A buyer's stepper motor of 1 N m has to hang on the end of a linear slide, true to a screw axis 42.5 mm above the slide's underside, and this plate joins the two. The slide's end offers two M4 threads 34 mm apart, 10 mm above the underside, and two 3 mm dowels 36 mm apart, 5 mm up, standing out 3.5 mm; its side walls, 36 mm over the outside and 1.8 mm thick, reach 44 mm up, and it must rest on its machine bed by its own underside alone. Both motor sizes must fit: NEMA 23 (56.4 mm body, holes on a 47.14 mm square, pilot 38.1 x 1.6 mm) and NEMA 17 (42.3 mm body, holes on a 31 mm square, pilot 22 x 2 mm); 1,500 plates are needed a year.

Two motors share one axis, so their seats are nested. A 42.5 mm square recess, 0.5 mm deep, takes the NEMA 17 body. Inside it, a 38.15 mm recess to 1.7 mm depth holds the NEMA 23 pilot over 1 mm, and the 22.05 mm bore holds the smaller pilot over 0.7 mm.

The plate is milled from 6061-T6 flat bar, 55 x 70 x 10 mm. The motor side is cut first, and the dowel seats are placed from the finished bore. One seat is round and one is a slot, so the plate goes back without aligning.

NEMA 23 screws enter four M4 threads. The plate's own screw heads sink into counterbores 4.5 mm deep that end 14 mm up, just below that motor's body at 14.3 mm. NEMA 17 screws come from the inner face, where the walls cover two of them, so the plate comes off for that motor. Its lower edge is raised 0.3 mm to stay off the bed.

The model, in CadQuery:

```python
"""Motor plate. Origin in the face that meets the base, at the level of the base's underside."""

import math
import cadquery as cq

AXIS_Z = 42.5  # screw axis above the underside
LEAD_IN = 0.3  # chamfer at bores and seats
CORNER_R = 2.6  # inside corners of milled outlines
M3_CLEAR = 3.4
M3_CBORE = 6.2
M4 = 4
M4_CLEAR = 4.5
M4_CBORE = 8
DRILL_POINT = 118
PLATE_DOWEL = (3, 10, 3.5)
DOWEL_PLAY = 0.02
DOWEL_SLOT = 1
DOWEL_ROOM, REAM_STOCK = 0.5, 0.2  # beyond a dowel's end, and again beyond the reamer's; what the drill leaves
END_SCREW_Y, END_SCREW_Z = 17, 10
END_DOWEL_Y, END_DOWEL_Z = 18, 5
PLATE_T, PLATE_R = 10, 2.5
PLATE_Z = 0.3  # the plate's lower edge is raised so that the slide bears on the base alone
PLATE_CBORE_DEPTH = 4.5
MOTOR_PLATE_W, MOTOR_PLATE_H = 55, 70
NEMA23_HOLES, NEMA23_PILOT, NEMA23_DEPTH = 47.14, 38.15, 1.7  # NEMA 23: holds the 38.1 x 1.6 pilot over 1
NEMA17_HOLES, NEMA17_PILOT = 31, 22.05  # NEMA 17: holds the 22 x 2 pilot over 0.7
NEMA17_BODY, NEMA17_DEPTH = 42.5, 0.5
PILOT_EDGE = 0.1  # only broken: the motor's pilot brings its own lead-in
NEMA17_CBORE_DEPTH = 3.5  # this motor is screwed on while the plate is off its dowels; the heads sink clear of the base
SIDES = (-1, 1)
END_SCREWS = [(side * END_SCREW_Y, END_SCREW_Z) for side in SIDES]
END_DOWELS = [(side * END_DOWEL_Y, END_DOWEL_Z) for side in SIDES]


def point_length(diameter):
    return diameter / 2 / math.tan(math.radians(DRILL_POINT / 2))


def seat_depth(dowel):
    """How deep the piece that sits on a dowel is reamed or slotted."""
    return dowel[2] + DOWEL_ROOM


def reamed_hole(dowel, fit, depth, y, z):
    """A dowel's hole from x = 0 along +x, with its lead-in."""
    bore = dowel[0] + fit
    drill = dowel[0] - REAM_STOCK
    return (
        cq.Workplane("XY", origin=(0, y, z))
        .polyline([
            (0, 0),
            (0, bore / 2 + LEAD_IN),
            (LEAD_IN, bore / 2),
            (depth, bore / 2),
            (depth, drill / 2),
            (depth + DOWEL_ROOM, drill / 2),
            (depth + DOWEL_ROOM + point_length(drill), 0),
        ])
        .close()
        .revolve(360, (0, 0), (1, 0))
    )


def rim(part, x, diameter):
    """The round edge of that diameter in the face at x."""
    return (
        part.edges("%CIRCLE")
        .filter(lambda e: abs(e.radius() - diameter / 2) < 1e-6 and abs(e.Center().x - x) < 1e-6)
        .vals()
    )


plate = (
    cq.Workplane("YZ", origin=(0, 0, PLATE_Z + MOTOR_PLATE_H / 2))
    .rect(MOTOR_PLATE_W, MOTOR_PLATE_H)
    .extrude(PLATE_T)
    .edges("|X")
    .fillet(PLATE_R)
    .faces("<X or >X")
    .edges()
    .chamfer(LEAD_IN)
)

# NEMA 17: recess for the body and bore for the pilot. NEMA 23: recess for the pilot
motor_face = cq.Workplane("YZ", origin=(PLATE_T, 0, AXIS_Z))
body_recess = motor_face.rect(NEMA17_BODY, NEMA17_BODY).extrude(-NEMA17_DEPTH).edges("|X").fillet(CORNER_R)
plate = (
    plate.cut(body_recess)
    .copyWorkplane(motor_face)
    .pushPoints([(0, 0)])
    .cboreHole(NEMA17_PILOT, NEMA23_PILOT, NEMA23_DEPTH)
)
plate = plate.newObject(
    rim(plate, PLATE_T - NEMA23_DEPTH, NEMA17_PILOT) + rim(plate, PLATE_T - NEMA17_DEPTH, NEMA23_PILOT)
).chamfer(PILOT_EDGE)

plate = (
    plate.copyWorkplane(motor_face)
    .rarray(NEMA23_HOLES, NEMA23_HOLES, 2, 2)
    .hole(M4)
    .copyWorkplane(cq.Workplane("ZY", origin=(0, 0, AXIS_Z)))
    .rarray(NEMA17_HOLES, NEMA17_HOLES, 2, 2)
    .cboreHole(M3_CLEAR, M3_CBORE, NEMA17_CBORE_DEPTH)
    .copyWorkplane(cq.Workplane("YZ", origin=(PLATE_T, 0, 0)))
    .pushPoints(END_SCREWS)
    .cboreHole(M4_CLEAR, M4_CBORE, PLATE_CBORE_DEPTH)
)

# dowel seats: a round hole on one side, a slot on the other
(hole_y, hole_z), (slot_y, slot_z) = END_DOWELS
slot_width = PLATE_DOWEL[0] + DOWEL_PLAY
slot = (
    cq.Workplane("YZ", origin=(0, slot_y, slot_z))
    .slot2D(DOWEL_SLOT + slot_width, slot_width)
    .extrude(seat_depth(PLATE_DOWEL))
)
plate = (
    plate.cut(slot)
    .faces("<X")
    .edges(cq.selectors.BoxSelector((-1, slot_y - 3, slot_z - 3), (1, slot_y + 3, slot_z + 3)))
    .chamfer(LEAD_IN)
    .cut(reamed_hole(PLATE_DOWEL, DOWEL_PLAY, seat_depth(PLATE_DOWEL), hole_y, hole_z))
)

result = plate
```
